Two earth springs in neighbouring mains outlets have to be joined electrically, and to the earth wires.
- The springs' centres are 54 mm apart. Each is a 3 mm wide strip along the line between them, and lies directly on this part.
- Each spring is riveted on through a 2 mm rivet at its centre. Pegs of 2 mm pass through both parts, 11 mm either side of it.
- Beyond its pegs each spring is free. When a plug goes in, these arms bend down toward this part and must not be held up.
- Between 9.8 and 11.1 mm from each centre, the part passes through an opening only 6 mm wide.
- Live pins, 4.8 mm thick, stand 9.5 mm to either side of each centre and may shift 0.35 mm. Keep 3 mm away.
- Two 1 mm² wires are soldered on, midway.
- Make 200,000 a year.

Nothing here has to spring, so brass C260 does the job: it conducts better than spring bronze and solders easily. The part is flat, 0.8 mm thick, and can be pierced and blanked without a bend.

A straight bar would lie under the springs' inner arms and stop them from bending. Just inside the inner pegs the 3 mm strip therefore steps 5.5 mm sideways. Its edge then runs 2.5 mm clear of the arms.

The strip widens to 5 mm round each peg, which still passes the 6 mm opening, and to 6.4 mm round each rivet. From there to a pin at the side of its hole remain 9.5 - 2.4 - 0.35 - 3.2 = 3.55 mm.

A tab in the middle carries two 1.6 mm holes, so each wire can be hooked in before soldering. From rivet to rivet, along the step, the resistance is about 0.062 x 0.059 / 2.4 = 1.5 mΩ.

The model, in CadQuery:

```python
"""Earth bar."""

import math
import cadquery as cq

PITCH = 54
HEIGHT = 40
HALF = PITCH / 2
WELL_DEEP = 17.5
WELL_WALL = 1.5
FLOOR = HEIGHT - WELL_DEEP
UNDER_FLOOR = FLOOR - WELL_WALL
STRIP_T = 0.8
EARTH_W = 3
EARTH_DOWN = 0.5  # gap between the spring and the floor of the well, the recess above it that takes the plug
EARTH_Z = UNDER_FLOOR - EARTH_DOWN - STRIP_T  # underside of the spring
EARTH_BAR_Z = EARTH_Z - STRIP_T
PEG_X = 11
PEG_EYE = 5
RIVET_EYE = 6.4
EYE_BLEND = 1
PEG_HOLE = 2.2
RIVET_D = 2
HOLE_PLAY = 0.1
DOGLEG_X, DOGLEG_Y, EARTH_TAB_X, EARTH_TAB_Y, EARTH_TAB_W = 11, 5.5, 1.6, 7.5, 4
WIRE_HOLE = 1.6


def up(z):
    """The plane of what stands on the level z."""
    return cq.Workplane("XY", origin=(0, 0, z))


def eyes(strip, centres):
    """Widens a flat earth strip round the rivet and the two pegs of each outlet, and pierces it there."""
    rivets = [(x, 0) for x in centres]
    pegs = [(x + dx, 0) for x in centres for dx in (-PEG_X, PEG_X)]
    level = up(EARTH_BAR_Z)
    return (
        strip
        .union(level.pushPoints(rivets).circle(RIVET_EYE / 2).extrude(STRIP_T))
        .union(level.pushPoints(pegs).circle(PEG_EYE / 2).extrude(STRIP_T))
        .edges("|Z")
        .filter(lambda e: abs(abs(e.Center().y) - EARTH_W / 2) < 1e-5)
        .fillet(EYE_BLEND)
        .cut(level.pushPoints(rivets).circle((RIVET_D + HOLE_PLAY) / 2).extrude(STRIP_T))
        .cut(level.pushPoints(pegs).circle(PEG_HOLE / 2).extrude(STRIP_T))
    )


def make_earth_bar():
    """Joins two neighbouring earth springs, stepping round their inner arms; it has two solder holes.

    The origin is midway between the springs' centres, on the underside of the socket block; the bar lies 18.9 mm above it.
    """
    inner, outer = HALF - PEG_X, HALF + PEG_X
    level = up(EARTH_BAR_Z)

    # dogleg, with its bends rounded about common centres
    half_w = EARTH_W / 2
    slope = math.atan2(DOGLEG_Y, inner - DOGLEG_X)
    dx, dy = half_w * math.sin(slope), half_w * math.cos(slope)
    mitre = half_w * math.tan(slope / 2)
    dogleg = (
        level
        .polyline([
            (-inner - dx, dy),
            (-DOGLEG_X - mitre, DOGLEG_Y + half_w),
            (DOGLEG_X + mitre, DOGLEG_Y + half_w),
            (inner + dx, dy),
            (inner - dx, -dy),
            (DOGLEG_X - mitre, DOGLEG_Y - half_w),
            (-DOGLEG_X + mitre, DOGLEG_Y - half_w),
            (-inner + dx, -dy),
        ])
        .close()
        .extrude(STRIP_T)
        .edges("|Z")
        .filter(lambda e: abs(e.Center().y - (DOGLEG_Y - half_w)) < 1e-5)
        .fillet(EARTH_W - half_w)
        .edges("|Z")
        .filter(lambda e: abs(e.Center().y - (DOGLEG_Y + half_w)) < 1e-5)
        .fillet(EARTH_W + half_w)
    )

    tab = (
        level.center(0, EARTH_TAB_Y)
        .rect(2 * EARTH_TAB_X + EARTH_TAB_W, EARTH_TAB_W)
        .extrude(STRIP_T)
        .edges("|Z").fillet(EYE_BLEND)
    )
    arms = level.pushPoints([(-HALF, 0), (HALF, 0)]).rect(outer - inner, EARTH_W).extrude(STRIP_T)
    strip = dogleg.union(tab).union(arms)

    wire_holes = (
        level.pushPoints([(-EARTH_TAB_X, EARTH_TAB_Y), (EARTH_TAB_X, EARTH_TAB_Y)])
        .circle(WIRE_HOLE / 2)
        .extrude(STRIP_T)
    )
    return eyes(strip, [-HALF, HALF]).cut(wire_holes)


result = make_earth_bar()
```
